On a saw's carriage a small energy chain carries cables and hoses over to the vertical slide. Its fixed end needs a support on the carriage's deck.

- Deck: 10 mm steel; a tongue 110 wide is free for the support, which is welded on.
- Chain: 86 wide. Its end bracket lies flat against the support's rear, from 95 to 155 mm above the deck. It takes two M6 x 12 screws from the front, 46 apart and 125 above the deck. The bracket is 8 thick and tapped.
- The lines turn upward from the deck behind the support.
- Load: 4 kg of chain and lines, centred 410 above the deck and 80 in front of the support, shaken at 7 m/s² front to back and 11 m/s² sideways.
- Occasional spray.
- 100 a year.

A plain upright plate is enough: 86 wide like the chain, 155 high to the end of its bracket, laser-cut from 6 mm S235. Two 6.6 holes take the screws.

Front to back is the weak direction. There 4 kg at 7 m/s² make 28 N, and at 410 above the weld 11.5 N m; their weight, 80 ahead, adds 3.1. The foot's section modulus is 86 x 6² / 6 = 516 mm³, which gives 28 MPa. Sideways the plate stands on edge and the stress is negligible. So it needs no gusset, which would stand in the way of the lines behind it.

The thickness also suits the screws: of their 12 mm, 6 are left for the bracket's thread. The post is welded to the deck and painted with it.

The part in build123d (millimetres):

```python
"""Z chain post."""

from build123d import *

CLEAR = {3: 3.4, 4: 4.5, 5: 5.5, 6: 6.6, 8: 9, 10: 11, 12: 13.5}
CARRIAGE_Z = 2190
CARRIAGE_H = 410
CARRIAGE_TOP_T = 10
CARRIAGE_TOP = CARRIAGE_Z + CARRIAGE_H / 2 + CARRIAGE_TOP_T
Z_CHAIN = (86, 50, 42, 105)
CHAIN_END = 60
Z_CHAIN_FIXED = 2500
Z_POST_T = 6


def front(y=0):
    """Sketch plane (x, z) that extrudes to the front."""
    return Plane.XZ.offset(-y)


def panel(x0, x1, y0, y1, r=0, mode=Mode.ADD):
    """A rectangle between limits, in the open sketch."""
    with Locations(((x0 + x1) / 2, (y0 + y1) / 2)):
        RectangleRounded(abs(x1 - x0), abs(y1 - y0), r, mode=mode) if r else Rectangle(abs(x1 - x0), abs(y1 - y0), mode=mode)


def holes(d, points):
    """Round holes in the open sketch."""
    with Locations(*points):
        Circle(d / 2, mode=Mode.SUBTRACT)


def chain_screws(chain, at):
    """The two screws of a chain's end bracket, across the chain."""
    return [at - chain[0] / 2 + 20, at + chain[0] / 2 - 20]


high = Z_CHAIN_FIXED + CHAIN_END - CARRIAGE_TOP
with BuildPart() as post:
    with BuildSketch(front()):
        panel(-Z_CHAIN[0] / 2, Z_CHAIN[0] / 2, 0, high)
        holes(CLEAR[6], [(x, high - CHAIN_END / 2) for x in chain_screws(Z_CHAIN, 0)])
    extrude(amount=Z_POST_T)

result = post.part
```
